Needed: the lower fairing of a drone's rear motor, 300 a year. A matching upper half meets it along the arm tube's axis.

Take the point where the rotor's vertical axis crosses the tube's axis as datum, in mm.

- The motor mount is 50 across and reaches 19.4 below the datum.
- The arm tube, 32 across, starts 18.5 from the rotor axis and falls toward the body at 3.5°. The fairing should blend into it.
- Four M4 cap screws, heads 7 across, on a 30 circle, are put in from below with the fairing on.
- A navigation lamp points outward along the tube's line. Its stem is 10 across, its head 15.
- Rain enters past the motor above and must leave.

Loads are only air flow, handling and vibration; −10 to 45 °C.

With no real load, the piece is a thin shell whose work is in its fits. Powder-printed PA12 makes the round pod, the sloping neck and the lamp's seat together, and 300 a year do not call for a mould.

The pod is 76 mm across and 21 mm deep with a 1.5 mm wall, so its floor lies 0.1 mm under the motor mount, a glue line. The neck follows the tube's 3.5° slope and narrows until, 58 mm from the rotor axis, it is about 1 mm thick round the tube.

The parting face slopes with the tube too. Each half therefore holds half the tube, with 0.15 mm for glue, and half the 10.3 mm hole for the lamp's stem.

Four 8 mm holes in the floor let the 7 mm screw heads through. Two 3 mm drains sit 28 mm from the rotor axis, just outside the mount, where water would otherwise stand.

The model, in CadQuery:

```python
"""Rear pod bottom."""

import math
import cadquery as cq

DIHEDRAL = 3.5  # of the rear arms
GLUE = 0.1
SEAT_GAP = 0.15
DRAIN = 3
SKIN = 1.5
POD_D, POD_H, POD_EDGE, POD_TAPER = 76, 21, 4, 1.2
TUBE_D = 32
MOUNT_D = 50
NECK_RIBS = [(22, 27, 18.5), (29, 24, 18.2), (37, 20.3, 17.8), (46, 17.9, 17.4), (58, 17.2, 17.2)]  # distance from the rotor axis, half width, half height
LAMP_D = 15
LAMP_STEM = 10
MOTOR_SCREWS = 30


def ring(diameter, count=4, start=45):
    turns = [math.radians(start + 360 * k / count) for k in range(count)]
    return [(diameter / 2 * math.cos(t), diameter / 2 * math.sin(t)) for t in turns]


def oval(run, a, b):
    """An ellipse across the arm."""
    points = [cq.Vector(run, a * c, b * s) for c, s in ring(2, 24, 0)]
    return cq.Wire.assembleEdges([cq.Edge.makeSpline(points, periodic=True, parameters=list(range(25)))])


def pod(depth=0.0):
    radius, height = POD_D / 2 - depth, POD_H - depth
    return (
        cq.Workplane("YZ")
        .polyline([(0, 0), (radius, 0), (radius - POD_TAPER, height), (0, height)])
        .close()
        .revolve(360, (0, 0), (0, 1))
        .faces(">Z")
        .edges()
        .fillet(POD_EDGE - depth)
        .mirror("XY", union=True)
    )


def slope(body):
    return body.rotate((0, 0, 0), (0, 1, 0), DIHEDRAL)


KEY_HOLE = 8


def rear_pod():
    neck = cq.Workplane(obj=cq.Solid.makeLoft([oval(run, a, b) for run, a, b in NECK_RIBS]))
    lamp = cq.Workplane("YZ", origin=(-POD_D / 2 - 1, 0, 0)).circle(LAMP_D / 2).extrude(6)
    tube = cq.Workplane("YZ").circle(TUBE_D / 2 + SEAT_GAP).extrude(POD_D)
    stem = cq.Workplane("YZ").circle(LAMP_STEM / 2 + SEAT_GAP).extrude(-POD_D)
    keys = cq.Workplane("XY").pushPoints(ring(MOTOR_SCREWS)).circle(KEY_HOLE / 2).extrude(-POD_D)
    drains = (
        cq.Workplane("XY", origin=(0, 0, -POD_H))
        .pushPoints([(0, way * (MOUNT_D / 2 + DRAIN)) for way in (-1, 1)])
        .circle(DRAIN / 2)
        .extrude(2 * SKIN, both=True)
    )
    return (
        pod()
        .union(slope(neck))
        .union(slope(lamp))
        .cut(pod(SKIN))
        .cut(slope(tube))
        .cut(slope(stem))
        .cut(keys)
        .cut(drains)
    )


top = cq.Workplane("XY", origin=(0, 0, -GLUE / 2)).rect(3 * POD_D, 3 * POD_D).extrude(POD_D)

result = rear_pod().cut(slope(top))
```
